When a power supply slides into its server, its case must touch the bay's bare metal roof at two points, to carry off interference. This part makes that contact.

Positions in mm from the case's lower left front corner (x right, y rearward, z up):
- Cover sheet between z 39.2 and 40. The part hangs beneath it on two 2.5 rivets at (23.5, 14.5) and (29.5, 14.5).
- Windows in the cover, 6.8 wide, at x 21 and 32, y 29 to 39.5. The sheet continues behind them to y 42.
- Bay roof at z 41 when the unit rests on the bay's floor; at worst the unit lifts until the cover meets the roof.
- The roof slides over the contacts at each insertion and removal, in both directions.
- One set per unit, 300,000 a year.

Contact must survive a gap anywhere from 1 mm to nothing, so this is a spring: 301 stainless strip, 0.25 mm thick, pierced in a die and formed on a multi-slide.

Both fingers share one root, so two rivets hold the pair. Each is 5.5 mm wide and rises through its window as an arch 2.1 mm above the cover. Both flanks slope at about 44°, so the roof can ride over from front or rear. The tip ends at y 41, under the sheet behind the window, where it cannot spring out and catch.

Taken as a cantilever 16 mm long, a finger pressed 1.1 mm sees about 300 MPa and pushes with about 1 N. Pressed flush it sees about 575 MPa, close to what the strip should carry for good, so lasting set needs a test. The crown's 4 mm inner radius is wide for strip this thin, and eases forming.

CAD program (CadQuery, mm):

```python
"""Earthing fingers."""

import math
import cadquery as cq

height = 40
sheet = 0.8
rivet_seat = (3.8, 2.6)
finger_x, finger_w, finger_t, finger_r, arch_h, arch_r = (21, 32), 5.5, 0.25, 1, 3.6, 4
window_y = (29, 39.5)
comb_y, comb_pitch, finger_end = (11, 18), 6, 41  # their common root and its rivets
comb_rivets = [(sum(finger_x) / 2 + s * comb_pitch / 2, sum(comb_y) / 2) for s in (-1, 1)]

# Two leaves on one root under the cover; their tips stop under the webs behind the windows
under, middle, pitch = height - sheet - finger_t / 2, sum(finger_x) / 2, finger_x[1] - finger_x[0]
width = pitch + finger_w
foot_y, crest_y = (window_y[0] + 0.6, window_y[1] - 0.6), sum(window_y) / 2
slope = math.atan2(height + arch_h - under, crest_y - foot_y[0])


def side(d):
    """The strip's bent line, d above its middle, with sharp bends."""
    shift = d * math.tan(slope / 2)
    return [
        (comb_y[0], under + d),
        (foot_y[0] - shift, under + d),
        (crest_y, height + arch_h + d / math.cos(slope)),
        (foot_y[1] + shift, under + d),
        (finger_end, under + d),
    ]


top, bottom = side(finger_t / 2), side(-finger_t / 2)
fingers = (
    cq.Workplane("YZ", origin=(middle - width / 2, 0, 0))
    .polyline(top + bottom[::-1])
    .close()
    .extrude(width)
)

# Inner bends first, so that the strip keeps its thickness under the outer ones
for (y, z), radius in (
    (top[1], finger_r),
    (top[3], finger_r),
    (bottom[2], arch_r),
    (bottom[1], finger_r + finger_t),
    (bottom[3], finger_r + finger_t),
    (top[2], arch_r + finger_t),
):
    fingers = fingers.edges(cq.selectors.NearestToPointSelector((middle, y, z))).fillet(radius)

gap = (
    cq.Workplane("XY", origin=(middle, comb_y[1], 0))
    .box(pitch - finger_w, finger_end, height + arch_h, centered=(True, False, False))
    .edges("|Z")
    .fillet(1.5)
)
rivet_holes = cq.Workplane("XY").pushPoints(comb_rivets).circle(rivet_seat[1] / 2).extrude(height)

result = fingers.cut(gap).cut(rivet_holes)
```
